Design the motor pinion for a small robot's wheel drive, an open gear stage with a ratio of 7.5:1.

- Datum: the motor's front face, measured along the shaft.
- Shaft: 2 mm, with a flat 0.8 from its centre over the last 2.9 mm; it ends at 5.8.
- Mating gear: brass, 90 teeth, module 0.3, 20 degrees, profile shift −0.5, from 3.8 to 5.8, at a centre distance of 15.3.
- The motor sits behind a 3 mm wall with a 7 mm hole round the shaft. The wheel's disc turns at 6.3.
- 5.5 mNm at most, 5,100 rpm at top speed, with frequent reversals.
- Dust from the pitch gets in.
- Each robot has two: 600 a year.

Ninety teeth at 7.5:1 leave twelve for the pinion. With no profile shift twelve would be undercut, and +0.5 cures that. It also balances the gear's −0.5, so the centres stay at 15.3 mm.

The tip diameter is then 4.5 mm and the root about 3.15 mm. Round a 2 mm shaft that leaves a ring only 0.56 mm thick, so I choose 42CrMo4 steel. The teeth carry 5.5 / 1.8 = 3.1 N, which is little; wear from dust matters more, and the smaller gear sees 7.5 times as many contacts.

It is turned, broached to the flatted shaft and hobbed on its bore. The bore has 0.03 mm of play for a bonding compound, while the flat takes the torque. A small cone at the inner end helps it on to the shaft. The width of 2.9 mm uses the whole flat and covers the 2 mm gear; the inner end just enters the wall's hole, with over 1 mm to spare all round.

The part in build123d (millimetres):

```python
"""Pinion. Its inner end is at z = 0, which lies 2.9 from the motor's front face; z points away from the motor."""

from math import acos, cos, pi, radians, sin, tan
from build123d import *

LEAD_IN = 0.3
MODULE, PRESSURE_ANGLE, SHIFT = 0.3, 20, 0.5
PINION_BACKLASH = 0.01
PINION_TEETH = 12
PINION_W = 2.9
PINION_PLAY = 0.03
SHAFT_D = 2
SHAFT_FLAT = 0.8
BASE = (Align.CENTER, Align.CENTER, Align.MIN)


def tip_diameter(teeth, shift):
    return MODULE * (teeth + 2 + 2 * shift)


def toothed(teeth, shift, backlash):
    """Outline of an involute spur gear, with a tooth on +x."""
    alpha, pitch_r, tip_r = radians(PRESSURE_ANGLE), MODULE * teeth / 2, tip_diameter(teeth, shift) / 2
    base_r, root_r = pitch_r * cos(alpha), tip_r - 2.25 * MODULE
    thick = MODULE * (pi / 2 + 2 * shift * tan(alpha)) - backlash

    def flank(r, side, k=0):
        roll = acos(min(base_r / r, 1))
        angle = 2 * pi * k / teeth + side * (thick / (2 * pitch_r) + tan(alpha) - alpha - tan(roll) + roll)
        return (r * cos(angle), r * sin(angle))

    low_r = max(base_r, root_r)
    radii = [low_r + (tip_r - low_r) * (i / 4) ** 1.5 for i in range(5)]
    with BuildLine() as tooth:
        for side in (-1, 1):
            Spline(*[flank(r, side) for r in radii])
            if root_r < low_r:
                Line(flank(root_r, side), flank(low_r, side))
        RadiusArc(flank(tip_r, -1), flank(tip_r, 1), -tip_r)
        RadiusArc(flank(root_r, 1), flank(root_r, -1, 1), -root_r)
    return Face(Wire([Rot(0, 0, 360 * k / teeth) * edge for k in range(teeth) for edge in tooth.edges()]))


def flatted(play=0):
    """Section of the motor shaft's end, with its flat toward +x."""
    with BuildSketch() as section:
        Circle((SHAFT_D + play) / 2)
        split(bisect_by=Plane.YZ.offset(SHAFT_FLAT + play / 2), keep=Keep.BOTTOM)
    return section.sketch


with BuildPart() as pinion:
    extrude(toothed(PINION_TEETH, SHIFT, PINION_BACKLASH), amount=PINION_W, dir=(0, 0, 1))
    extrude(flatted(PINION_PLAY), amount=PINION_W, mode=Mode.SUBTRACT)
    Cone(SHAFT_D / 2 + LEAD_IN, SHAFT_FLAT, SHAFT_D / 2 + LEAD_IN - SHAFT_FLAT, align=BASE, mode=Mode.SUBTRACT)

result = pinion.part
```
